When a 12.7 kg robotic mower backs into a low wall at 0.5 m/s, something must take the knock before its sealed plastic chassis does. Design that guard; 50,000 a year. Positions are behind the rear axle (x), from the centreline (y) and above the ground (z), in mm.

- The chassis wall stands at x = 96. Cover it from z = 120 to 155 across the tail. Screw bosses hang down to z = 158 near x = 105.
- Two chassis bosses at x = 62, y = ±117 end at z = 158 and take 4.2 mm thread-forming screws from below.
- Two lugs at x = 90, y = ±117 have their undersides at z = 168. Screws for the outer body pass up through them and can clamp at most 4 mm of guard.
- The tyres' inner faces are at y = ±133.
- The outer body's tail hangs down to z = 154 in the middle, between x = 118 and 122.
- It meets stones, wet grass and sun.

The knock is 0.5 x 12.7 x 0.5² = 1.6 J, so the guard should bend rather than be rigid. Injection-moulded PP-GF30 does this and ignores water. Sun makes plain PP brittle, so the grade must be black and UV-stabilised.

A 3 mm wall wraps the tail with its outer face at x = 114. That leaves about 15 mm of air to the chassis wall, and 13 mm at the lip along the guard's top edge, which reaches in to x = 109. Seven upright ribs, 27 mm apart, stand out to x = 127 and meet the obstacle first. They also stiffen the wall from top to bottom.

The guard is 258 mm wide, which leaves 4 mm to each tyre. Narrow shelves along both sides carry the screws. At x = 62 they lie flat against the bosses. At x = 90 a round boss rises 10 mm to the lug, recessed from below so that only 3 mm lies under the screw head.

Between the shelves the guard is open, because the chassis stands there. The front ends lean 4 degrees, where the two mould halves shut on each other.

CAD program (build123d, mm):

```python
"""Tail guard. The ribbed wall under the tail takes knocks for the tub when the mower backs up."""

import math
from build123d import *

SIDES = (-1, 1)
WALL = 3
DRAFT = 1
SHUT_OFF = 4
COVE, RIB_COVE = 1.5, 1  # inside corners: between walls; at thin walls, ribs and bosses
LARGE_CLEAR = 4.6
BODY_REAR_SCREWS = [(90, s * 117) for s in SIDES]
TAIL_SCREWS = [(62, s * 117) for s in SIDES]
TAIL_X, TAIL_HALF, TAIL_LOW, TAIL_TOP, TAIL_RIBS, TAIL_RIB_PITCH, TAIL_RIB_X = 114, 129, 116, 158, 7, 27, 127
TAIL_END = 55
TUB_WALL = 4
RIM_Z = 172
EAR_Z = RIM_Z - TUB_WALL


def outline(*corners):
    """A closed sketch through corners (u, v), or (u, v, radius) where they are rounded."""
    anticlockwise = sum(a[0] * b[1] - a[1] * b[0] for a, b in zip(corners, corners[1:] + corners[:1])) > 0
    face = Face(Wire.make_polygon([corner[:2] for corner in corners[::1 if anticlockwise else -1]]))
    for u, v, *radius in corners:
        if radius:
            face = face.fillet_2d(radius[0], [face.vertices().sort_by_distance((u, v, 0))[0]])
    return face


def mirrored(*corners):
    """The outline whose half at v > 0 is given."""
    return outline(*corners, *[(u, -v, *radius) for u, v, *radius in corners[::-1]])


def oblong(length, width, radius, grow=0, at=(0, 0)):
    a, b = length / 2 + grow, width / 2 + grow
    return outline(*[(at[0] + u, at[1] + v, max(radius + grow, 0.3)) for u, v in ((-a, -b), (a, -b), (a, b), (-a, b))])


def prism(sketch, root, tip, draft=0):
    """The sketch extruded from the height root to the height tip, narrowing by the draft."""
    rise = Vector(0, 0, abs(tip - root))
    solid = Solid.extrude_taper(sketch, rise, draft) if draft else Solid.extrude(sketch, rise)
    return Pos(0, 0, root) * (solid if tip > root else solid.mirror(Plane.XY))


def across(sketch, half=300):
    """A side view (x, z) extruded across the mower."""
    return Plane.XZ * prism(sketch, -half, half)


def bosses(spots, root, tip, diameter, draft=DRAFT, mode=Mode.ADD):
    """Round features that have this diameter at their tip and widen toward their root."""
    wide = diameter / 2 + abs(tip - root) * math.tan(math.radians(draft))
    plane = Plane((0, 0, root), x_dir=(1, 0, 0), z_dir=(0, 0, tip - root))
    shape = Solid.make_cone(wide, diameter / 2, abs(tip - root), plane) if draft else Solid.make_cylinder(wide, abs(tip - root), plane)
    add([Pos(spot[0], spot[1]) * shape for spot in spots], mode=mode)


def holes(spots, mouth, floor, diameter, draft=0):
    """Holes that have this diameter at their floor."""
    bosses(spots, mouth, floor, diameter, draft, Mode.SUBTRACT)


def level(edges, z):
    """Those of the edges that lie flat at this height."""
    return [edge for edge in edges if all(abs(edge.position_at(t).Z - z) < 0.001 for t in (0, 0.3, 0.6, 1))]


def tail_form(depth):
    return prism(mirrored((30, TAIL_HALF - depth), (TAIL_X - depth, TAIL_HALF - depth, 14 - depth)), TAIL_LOW, TAIL_TOP - depth, DRAFT)


def tail_hollow():
    with BuildPart() as hollow:
        add(tail_form(WALL))
        fillet(level(hollow.edges(), TAIL_TOP - WALL), COVE)
        bosses(BODY_REAR_SCREWS, TAIL_TOP - WALL - 1, EAR_Z - WALL, 9.2)
    return hollow.part


def tail_front():
    """All that lies ahead of the guard's leaning ends."""
    low, lean = TAIL_LOW - 1, math.tan(math.radians(SHUT_OFF))
    return across(outline((0, low), (TAIL_END - (RIM_Z - low) * lean, low), (TAIL_END, RIM_Z), (0, RIM_Z)))


fin = outline((TAIL_X - 2, TAIL_LOW), (TAIL_RIB_X, TAIL_LOW), (TAIL_RIB_X - 1, 138, 3), (TAIL_X + 4, 151, 2), (TAIL_X - 2, 151))
with BuildPart() as rib_blank:
    add(prism(oblong(40, 3.2, 0.6, at=(TAIL_RIB_X - 18, 0)), TAIL_LOW, TAIL_TOP, 0.6))
    add(across(fin), mode=Mode.INTERSECT)
with BuildPart() as guard:
    add(tail_form(0))
    bosses(BODY_REAR_SCREWS, TAIL_TOP, EAR_Z, 14)
    fillet([edge for edge in level(guard.edges(), TAIL_TOP) if edge.is_closed], RIB_COVE)
    add([Pos(0, (k - TAIL_RIBS // 2) * TAIL_RIB_PITCH) * rib_blank.part for k in range(TAIL_RIBS)])
    fillet([edge for edge in guard.edges(Select.NEW) if edge.length > 20 and edge.center().Z > TAIL_LOW + 1], RIB_COVE)
    add(tail_hollow(), mode=Mode.SUBTRACT)
    add([tail_front(), prism(mirrored((0, 107), (TAIL_X - WALL - 2, 107, 6)), RIM_Z, TAIL_LOW - 1, DRAFT)], mode=Mode.SUBTRACT)
    holes(BODY_REAR_SCREWS + TAIL_SCREWS, RIM_Z, TAIL_TOP - WALL - 1, LARGE_CLEAR)

result = guard.part
```
